- Carries a prosthetic thumb and swings it 90° round a fixed drive in the palm.
- Datum: middle of the swing axle; x along it, z away from the thumb.
- Drive head between the platform's sides: 13.1 mm wide over its bushes. At 0° its heel lies at z −5.4, from y −5.1 outward. Axle 3 mm, pressed into one side and screwed at the other.
- A gear sector on the axle passes its torque on through a 2.96 mm peg on the z axis, which ends at z −6.9. The sector's foot is at z −5.35.
- Thumb base: flat face at z −10, with M2 threads at (4.25, −2.7) and (−4.25, 2.7), and a 3 mm hole on the z axis. Thumb and drive must line up.
- Loads: 0.47 N m about the axle, 0.81 N m bending from the thumb.
- Room, at 0°: a palm wall at z 5.5, which ends at y 4.5. The thumb swings toward +y.
- Splashes; 300 a year.

Two thin ears and a block that must line up with gear, axle and thumb: that is a small milled fork. At 300 a year it comes from 7075 bar and is anodised.

The ears are 1 mm thick and 13.2 mm apart, so the drive head has 0.05 mm a side. Their 3.5 mm radius leaves 2 mm of metal round the axle and, at 0°, 2 mm to the palm's wall. At 90° their flanks, 5.1 mm from the middle, come within 0.4 mm of the wall, and the block passes 0.9 mm over its end.

The floor is at z −5.4, just under the sector's foot and level with the drive's heel, which meets its edge at 0° and is clear of it from there on. One 3 mm hole runs right through the block: the peg enters from above, and a dowel from below centres the thumb base. At full torque the peg presses with 0.47 N m / 6.15 mm = 76 N, about 19 MPa on the hole.

Two M2 cap screws stand in 2.6 mm deep counterbores, so their heads pass clear of the drive head. Under them 2 mm of the 4.6 mm block remains. The block's corners are rounded to 2.5 mm.

The part in OpenSCAD (millimetres):

```openscad
// Thumb platform.

$fn = 96;

PEG_D = 3;
BREAK = 0.2;
HOUSING_HEEL = -5.4;
FORK_W = 15.2;
FORK_GAP = 13.2;
EAR_R = 3.5;
AXLE_D = 3;
HEAD_D = 4;
M2_CLEAR = 2.2;
BASE_FLOOR = HOUSING_HEEL;
CARRIER_H = 10;
CARRIER_W = 11.2;
CARRIER_R = 2.5;
CARRIER_SCREW_AT = [4.25, -2.7];
CARRIER_COUNTERBORE = 2.6;
DOWEL_D = PEG_D;
COUNTERSINK_ANGLE = 118;

eps = 0.01;

CARRIER_SCREWS = [for (side = [-1, 1]) side * CARRIER_SCREW_AT];


// A profile in (y, z), extruded along x, centred.
module centred(width) {
    rotate([90, 0, 90])
        linear_extrude(width, center = true)
            children();
}

// A hole down from the carrier's floor through its underside.
module floor_hole(d) {
    translate([0, 0, -CARRIER_H - eps])
        cylinder(h = CARRIER_H + BASE_FLOOR + 2 * eps, d = d);
}

module dowel_hole() {
    slope = tan(COUNTERSINK_ANGLE / 2);
    depth = BREAK / slope;
    floor_hole(DOWEL_D);
    translate([0, 0, BASE_FLOOR - depth])
        cylinder(h = depth + eps, r1 = DOWEL_D / 2, r2 = DOWEL_D / 2 + BREAK + eps * slope);
}

module screw_hole() {
    floor_hole(M2_CLEAR);
    translate([0, 0, BASE_FLOOR - CARRIER_COUNTERBORE])
        cylinder(h = CARRIER_COUNTERBORE + eps, d = HEAD_D);
}

// Platform and thumb base stand back to back, on a dowel that lies between the pegs of their sectors.
module carrier_fork() {
    difference() {
        intersection() {
            centred(FORK_W)
                hull() {
                    circle(EAR_R);
                    translate([-CARRIER_W / 2, -CARRIER_H])
                        square([CARRIER_W, CARRIER_H + BASE_FLOOR]);
                }
            translate([0, 0, -CARRIER_H - 1])
                linear_extrude(CARRIER_H + 6)
                    offset(r = CARRIER_R)
                        square([FORK_W - 2 * CARRIER_R, CARRIER_W - 2 * CARRIER_R], center = true);
        }
        translate([-FORK_GAP / 2, -10, BASE_FLOOR])
            cube([FORK_GAP, 20, 10 - BASE_FLOOR]);
        centred(FORK_W + 2)
            circle(d = AXLE_D);
        dowel_hole();
    }
}


difference() {
    carrier_fork();
    for (at = CARRIER_SCREWS)
        translate(at)
            screw_hole();
}
```
